Between the deck and the service door of our steriliser sits a front cover. We build 300 machines a year and have little money for tooling. Measure forward and back from the two front posts' faces, and up from the floor. The posts' outer sides are 303.5 mm from the centreline, and their front corners are rounded at 4 mm. They have M3 threads 11 mm back, at heights of 602 and 690 mm. The door ends at 569 mm and the deck's edge begins at 716 mm. That edge is bowed to a radius of 1,056 mm and stands 45 mm forward in the middle; the cover should follow it. The side panels' edges are 23 mm back. Behind the cover is the vessel's lagging, a cylinder of 238 mm radius whose axis is 225 mm back; it reaches up to 660 mm. Above it the vessel is bare steel at up to 140 °C: a wall of 203 mm radius and, from 730 mm up, a collar of 253 mm radius. The cover bears no load. Rooms are at 15 to 30 °C, and staff wipe it with 70% ethanol.

A mould for injecting a cover over 600 mm wide would cost too much at 300 a year, so this one is thermoformed from blue ABS over a simple form and trimmed with a router. Its resistance to ethanol is still to be tested. So is the heat: the vessel's bare collar starts 16 mm above the cover at up to 140 °C, and ABS softens from about 90 °C. Before the form is made, a trial cover bent and glued from ABS sheet must be fitted and its temperature measured over full cycles.

Forming sets the shape. The walls have 1° of draft to come off the form, the inner corners are rounded at 3 mm, and there are no bosses. Four plain 3.4 mm holes in the ends take the M3 screws. The ends wrap 22 mm back round the posts, 1 mm short of the side panels.

The height of 142 mm leaves 3 mm to the door and 2 mm to the deck. The inner face keeps the deck's radius. The top and bottom walls are cut back to 0.5 mm ahead of the posts. The same cut takes the top and bottom 8 mm off the ends' wrap, and the posts' sides show there. Over the middle 200 mm both walls are cut further, to 18 mm ahead, because the lagging bulges 13 mm forward behind the bottom one; 5 mm remains between them. The top wall is above the lagging; there the deeper cut keeps the ABS 40 mm from the vessel's bare wall, where the first cut alone would leave 22.5 mm.

CAD program (CadQuery, mm):

```python
"""Fascia.

The solid's x = 0 is the centreline; y points up from 643 mm above the floor, and z forward from 22 mm behind the posts' faces.
FRONT and FASCIA_SCREW_Y are measured from the vessel's axis, backward being positive.
"""

import cadquery as cq

HALF = 305
FRONT = -225
SKIN = 1.5
BOW = 45
INSIDE = HALF - SKIN
BOW_R = (HALF**2 + BOW**2) / (2 * BOW)
FASCIA_Z, FASCIA_H, FASCIA_WRAP, FASCIA_T = 643, 142, 22, 2.6
FASCIA_SCREWS, FASCIA_SCREW_Y = (690, 602), FRONT + 11


def fascia_body(grow):
    """The fascia's form, its rim on z = 0 and its face toward +z."""
    half, high = INSIDE + 0.3 + grow, FASCIA_H / 2 - FASCIA_T + grow
    bow = (
        cq.Workplane("XZ", origin=(0, FASCIA_H, FASCIA_WRAP + BOW + 0.5 - BOW_R))
        .circle(BOW_R + grow)
        .extrude(2 * FASCIA_H)
    )
    return (
        cq.Workplane("XY")
        .rect(2 * half, 2 * high)
        .extrude(100, taper=1)
        .intersect(bow)
        .edges("not <Z")
        .fillet(3 + grow)
    )


FASCIA_LIP, FASCIA_TRIM = FASCIA_H / 2 - 8, ((HALF + 5, FASCIA_WRAP + 0.5), (100, 40))  # cut back for the uprights and the vessel
FASCIA_HOLES = [(z - FASCIA_Z, FRONT + FASCIA_WRAP - FASCIA_SCREW_Y) for z in FASCIA_SCREWS]

result = fascia_body(FASCIA_T).cut(fascia_body(0))
for half, deep in FASCIA_TRIM:
    trim = (
        cq.Workplane("XY")
        .pushPoints([(0, side * (FASCIA_LIP + FASCIA_H) / 2) for side in (1, -1)])
        .rect(2 * half, FASCIA_H - FASCIA_LIP)
        .extrude(deep)
    )
    result = result.cut(trim)

screws = cq.Workplane("YZ").pushPoints(FASCIA_HOLES).circle(3.4 / 2).extrude(HALF + 15, both=True)
result = result.cut(screws)
```
